The hinged guard cage over a slope mower's hood needs a rear member that carries its hinges and both sides. Taking the middle of the hinge axis as datum, the hinge barrels are 22 mm in diameter and lie 135 to 225 mm to each side; three roof tubes arrive at 0 and 240 mm left and right. At the left the member ends on a lengthwise tube 372 mm out and 356 mm down, at 741 mm forward; at the right on an upright tube 372 mm out and 651 mm forward, 291 mm down. All these tubes are 25 mm. On the left an air pre-cleaner, 376 to 546 mm forward, stands out to 442 mm and must stay inside the cage. A gas strut pushes each side with 600 N, 347 mm out and up to 270 mm from the hinge axis, and 150 are needed a year.

One bent tube can be hinge bar and both side members at once, with no joint at the corners. I take the cage's 25 mm tube with a 2.5 mm wall in S235, which bends and welds easily, and give every bend the same 50 mm radius for one tool.

The top run is straight for the hinge barrels. Its axis lies 23.5 mm from the hinge axis, so tube and barrel touch and can be welded. The left side swings out to 478 mm, which keeps the tube about 23 mm outside the pre-cleaner; the right side stays at 372.

A strut's 600 N acts 122 mm outside the hinge barrel. If the bow took it alone, bending and twist together would make 175 MPa.

Both ends are notched with a 25.4 mm hole saw and sit round their mating tubes for welding.

CAD program (build123d, mm):

```python
"""Cage bow. x is to the right, y forward, z up; the middle of the hinge axis is at (0, -66, 1141)."""

import math
from functools import cache
from build123d import *

X, Y, Z = Vector(1, 0, 0), Vector(0, 1, 0), Vector(0, 0, 1)
WELD_GAP = 0.4  # on the diameter of a hole or notch that a tube is welded in
TUBE_D, TUBE_WALL, TUBE_R, NOTCH_BACK = 25, 2.5, 50, 3  # a notched tube ends NOTCH_BACK short of its mate's axis
CAGE_X, BELT_Z, NOSE_Y, UPRIGHT_Y, LOW_Z, BULGE_X = 372, 1010, 1415, 585, 785, 478
CAGE_HINGE = (-66, 1141)
KNUCKLE_D = 22
BOW_TOP = (CAGE_HINGE[0] + (KNUCKLE_D + TUBE_D) / 2 * math.cos(math.radians(55)), CAGE_HINGE[1] + (KNUCKLE_D + TUBE_D) / 2 * math.sin(math.radians(55)))
BOW = [(-CAGE_X, 675, LOW_Z), (-BULGE_X, 560, 775), (-BULGE_X, 205, 778), (-452, 98, 982), (-305, *BOW_TOP), (305, *BOW_TOP),
       (CAGE_X, 195, 975), (CAGE_X, 285, 850), (CAGE_X, UPRIGHT_Y, 850)]  # its right side
SIDE_RAIL = [(0, UPRIGHT_Y, BELT_Z), (0, UPRIGHT_Y, LOW_Z), (0, 975, LOW_Z), (0, 1120, 645)]
TOP_RAIL = [(0, *BOW_TOP), (0, 1070, 1103), (0, NOSE_Y, BELT_Z)]
BULGE_Z, BULGE_Y, BELT_KINKS = (932, 855), 525, (215, 300)


def turns(points, closed):
    """Each corner of a line of (place, radius) as the start, middle and end of its arc."""
    arcs = []
    for k, (p, r) in enumerate(points):
        if not r or not closed and k in (0, len(points) - 1):
            arcs.append((p, None, p))
            continue
        a, b = (points[k - 1][0] - p).normalized(), (points[(k + 1) % len(points)][0] - p).normalized()
        half = math.radians(a.get_angle(b)) / 2
        arcs.append((p + a * (r / math.tan(half)), p + (a + b).normalized() * (r / math.sin(half) - r), p + b * (r / math.tan(half))))
    return arcs


def line_of(points, closed):
    arcs, edges = turns(points, closed), []
    for k, (start, middle, end) in enumerate(arcs):
        if middle is not None:
            edges.append(Edge.make_three_point_arc(start, middle, end))
        if (closed or k < len(arcs) - 1) and (arcs[(k + 1) % len(arcs)][0] - end).length > 1e-4:
            edges.append(Edge.make_line(end, arcs[(k + 1) % len(arcs)][0]))
    return Wire(edges)


def pipe(points, d, wall=0, radius=0, mode=Mode.ADD):
    """Rod or tube along straights through the points, with bends of one radius."""
    path = line_of([(Vector(p), radius) for p in points], False)
    mouth = Plane(Vector(points[0]), z_dir=Vector(points[1]) - Vector(points[0]))
    add(Solid.sweep(Face(Wire.make_circle(d / 2, mouth), [Wire.make_circle(d / 2 - wall, mouth)] if wall else []), path), mode=mode)


def rod(a, b, d, mode=Mode.ADD):
    add(Solid.make_cylinder(d / 2, (Vector(b) - Vector(a)).length, Plane(a, z_dir=Vector(b) - Vector(a))), mode=mode)


def on_bow(k, z):
    """Where the bow's straight k passes the height z, and the way it runs."""
    a, b = Vector(BOW[k]), Vector(BOW[k + 1])
    return a + (b - a) * ((z - a.Z) / (b.Z - a.Z)), (b - a).normalized()


def notched(points, first, last):
    """A cage tube's line with its ends drawn back, and its notches (centre, way of the mating tube)."""
    line = [Vector(p) for p in points]
    notches = [(line[k], way) for k, way in ((0, first), (-1, last)) if way is not None]
    for k, inward, way in ((0, 1, first), (-1, -2, last)):
        if way is not None:
            line[k] = line[k] + (line[inward] - line[k]).normalized() * NOTCH_BACK
    return line, notches


CAGE_TUBES = {
    "bow": notched(BOW, Y, Z),
    "belt rail": notched([on_bow(3, BELT_Z)[0], (-CAGE_X, BELT_KINKS[0], BELT_Z), (-CAGE_X, NOSE_Y, BELT_Z), (CAGE_X, NOSE_Y, BELT_Z), (CAGE_X, BELT_KINKS[1], BELT_Z), on_bow(5, BELT_Z)[0]],
                         on_bow(3, BELT_Z)[1], on_bow(5, BELT_Z)[1]),
    "side rail": notched(SIDE_RAIL, Y, None),
    "top rail": notched(TOP_RAIL, X, X),
    **{name: notched([(-CAGE_X, UPRIGHT_Y, z), (-BULGE_X, BULGE_Y, z), on_bow(2, z)[0]], Z, on_bow(2, z)[1]) for name, z in zip(("upper bar", "lower bar"), BULGE_Z)},
}
NOTCH_L = 40


@cache
def cage_tube(name):
    line, notches = CAGE_TUBES[name]
    with BuildPart() as tube:
        pipe(line, TUBE_D, TUBE_WALL, TUBE_R)
        for centre, way in notches:
            rod(centre - way * NOTCH_L, centre + way * NOTCH_L, TUBE_D + WELD_GAP, Mode.SUBTRACT)
    return tube.part


result = cage_tube('bow')
```
